A large gas burner has two rings of flames, one burning outward and one inward, fed from a ring-shaped gas room that is open at the top. Design what closes it.

All radii are from the burner's axis. The outer wall has a level ledge from radius 70.5 to 72, with a spigot 1.5 mm high rising inside it. The inner wall has a ledge at the same height, from radius 55 to 56.5, with its spigot outside that. Flame ports open just under both ledges, and they are open upward until this part covers them. Only the outer flames are lit by a spark, so they must light the inner ones. The pan's base is 31.5 mm above the ledges.

The part reaches about 350 °C, meets boiled-over food, and is lifted off by hand for washing. There are two to a range: 120,000 a year.

It is a flat ring with a short skirt at each rim, drawn from 1.5 mm DC01EK, the enamelling grade of DC01, which resists fishscale, and enamelled against heat and food. Its weight alone holds it, so it lifts off.

The ring is 145 mm across with a 109 mm bore. Each 1.5 mm skirt stands on its ledge and clears the spigot by 0.5 mm before enamelling; that centres the cap yet lets it drop on easily. The skirts close the tops of the ports.

At 5 mm high, the cap leaves 2 mm for gas above the spigots' edges next to the gas room, narrowing to 1.1 mm at their edges by the skirts, where its rounded corners come down. It stays 26.5 mm below the pan. Its outer edges are rounded to 4.5 mm, which helps the draw and the enamel.

Two radial slots, 14 × 1.5 mm, cross the 18 mm wide ring on opposite sides. Gas burning along them carries the flame from the outer ports to the inner, and 2 mm of metal is left at each end.

The part in CadQuery (millimetres):

```python
"""Ring cap. z = 0 is its top; the ledges lie at z = -5."""

import cadquery as cq

SIDES = (-1, 1)
CAP_T, CAP_EDGE, CAP_H, RING_BORE = 1.5, 4.5, 5, 109
CARRY_OVER = (14, 1.5)
ACROSS = 145

# The sheet over the form's top and its sides
cap = (
    cq.Workplane("XY")
    .circle(ACROSS / 2)
    .circle(RING_BORE / 2)
    .extrude(-CAP_H)
    .faces(">Z")
    .edges()
    .fillet(CAP_EDGE)
    .faces("<Z")
    .shell(-CAP_T)
)

# the flame runs along these slots from the outer ports to the inner
slots = (
    cq.Workplane("XY")
    .pushPoints([(0, s * (ACROSS + RING_BORE) / 4) for s in SIDES])
    .slot2D(*CARRY_OVER, 90)
    .extrude(3, both=True)
)

result = cap.cut(slots)
```
